Two of these rods stop a cylinder's crosshead from turning. Each hangs from the crosshead and slides in a fixed bush. Datum: the seat face in the crosshead, distances downwards.

- Seat: 6.4 mm round, 5.4 mm across flats, 1.2 mm deep. An M3 screw reaches 6.6 mm into the rod.
- Bush: bore 6.04 mm, 10 mm long. It spans 7.2 to 17.2 mm with the crosshead in, and 22.2 to 32.2 mm with it out.
- With the crosshead in, a fixed screw tip lies at 37 mm; allow 1 mm for the end stop's give.
- Side load 40 N at the crosshead.
- No regreasing, −20 to 80 °C.
- 3,000 a year.

Length is the main choice. The rod must fill its bush to 32.2 mm when out, yet stay above 36 mm when in. At 34 mm, with a 0.8 mm lead-in at the free end, it does both.

A diameter of 5.96 mm leaves 0.08 mm of play in the bush. With the crosshead out, 40 N acts about 22 mm from the bush and bends the rod at 880 / 16.3 = 54 MPa at the seat, where flats and thread weaken it. That is low for stainless 303.

That steel resists rust without plating. The rod is faced and tapped on a lathe, its flats are milled, and it is then ground centreless to Ra 0.4, which spares the dry bush.

The flats are 5 mm across and 4 mm long, so the seat holds the rod while its screw is tightened. They stay above the bush even with the crosshead in.

CAD program (CadQuery, mm):

```python
"""Guide rod. Its free end lies on z = 0, and the end in the crosshead's seat on z = 34."""

from math import radians, tan
import cadquery as cq

LEAD = 0.4  # depth of the lead-in at the free end, which is twice as long
DRILL_POINT = 140
M3 = (3, 0.5, 2.5)
GUIDE_BUSH = (6, 8, 10)
ROD_END_EDGE = 0.15  # small, so that the seated end keeps a wide face
GUIDE_D = GUIDE_BUSH[0] - 0.04  # running fit
GUIDE_L = 34  # fills its bush when out, and clears the fixed screw tip when in
GUIDE_FLATS, GUIDE_FLATS_L = 5, 4
GUIDE_TAP, GUIDE_DRILL, GUIDE_MOUTH = 7.5, 9, 0.15


def point(d):
    """Height of a drill's point."""
    return d / 2 / tan(radians(DRILL_POINT / 2))


def turned(*outline):
    """A body of revolution about z from (diameter, z) corners."""
    return (
        cq.Workplane("XZ")
        .polyline([(d / 2, z) for d, z in outline])
        .close()
        .revolve(360, (0, 0), (0, 1))
    )


rod = turned(
    (0, 0),
    (GUIDE_D - 2 * LEAD, 0),
    (GUIDE_D, 2 * LEAD),
    (GUIDE_D, GUIDE_L - ROD_END_EDGE),
    (GUIDE_D - 2 * ROD_END_EDGE, GUIDE_L),
    (0, GUIDE_L),
)

tapped_hole = turned(
    (0, 0),
    (M3[0] + 2 * GUIDE_MOUTH, 0),
    (M3[0], -GUIDE_MOUTH),
    (M3[0], -GUIDE_TAP),
    (M3[2], -GUIDE_TAP),
    (M3[2], -GUIDE_DRILL),
    (0, -GUIDE_DRILL - point(M3[2])),
).translate((0, 0, GUIDE_L))

flats = (
    cq.Workplane("XY", origin=(0, 0, GUIDE_L))
    .rarray(1, GUIDE_FLATS + GUIDE_D, 1, 2)
    .rect(GUIDE_D, GUIDE_D)
    .extrude(-GUIDE_FLATS_L)
)

result = rod.cut(tapped_hole).cut(flats)
```
